Two of these stop the rod of an electric cylinder from turning, so we need 600 a year. Each is fixed in a pocket on the piston and slides in a keyway of the anodised aluminium barrel, at up to 67 mm/s over 150 mm.

Distances from the cylinder's axis: pocket floor 43 mm, barrel bore 50 mm, keyway floor 55 mm. The pocket is 30 mm long and 12 wide, with 3.5 mm corner radii. The keyway is 12 mm wide too. The pocket's floor has two M4 threads, 14 mm apart along the stroke.

The pair resists up to 47.8 N m, and half as much again at the drive's torque limit. Grease is applied once, at assembly. The key should wear, never the barrel.

At about 52 mm from the axis, 47.8 N m puts 460 N on each key, and 690 N at the limit. The flank that bears in the keyway is about 4.4 mm high and 23 mm long between the corner radii: 4.6 MPa, or 7 at the limit. Acetal carries that, slides on little grease and spares the anodised barrel.

The key is milled from flat bar, 29.9 x 11.9 mm, so it has 0.1 mm of play in pocket and keyway. Its 3.5 mm corners match the pocket, which therefore takes the side force directly and leaves the screws only to hold the key down.

At 11.5 mm thick it reaches 54.5 mm from the axis, 0.5 mm short of the keyway's floor. The screw heads sit in 5 mm deep counterbores, 1 mm below the outer face, with 6.5 mm of plastic under them. The top edges are chamfered.

The part in CadQuery (millimetres):

```python
"""Guide key. z = 0 is the pocket's floor, 43 mm from the cylinder's axis; z points outward and x along the stroke."""

import cadquery as cq

LEAD_IN = 0.5
CLEAR = {3: 3.4, 4: 4.5, 5: 5.5, 6: 6.6, 8: 9, 10: 11, 12: 13.5}
KEY_W = 12
KEY_L = 30
KEY_R = 3.5
KEY_T = 11.5
KEY_PLAY = 0.1
KEY_SCREWS = 14
KEY_SINK_D = 8
KEY_SINK = 5

key = (
    cq.Workplane("XY")
    .box(KEY_L - KEY_PLAY, KEY_W - KEY_PLAY, KEY_T, centered=(True, True, False))
    .edges("|Z")
    .fillet(KEY_R)
    .faces(">Z")
    .edges()
    .chamfer(LEAD_IN)
    .faces(">Z")
    .workplane()
    .rarray(KEY_SCREWS, 1, 2, 1)
    .cboreHole(CLEAR[4], KEY_SINK_D, KEY_SINK)
)

result = key
```
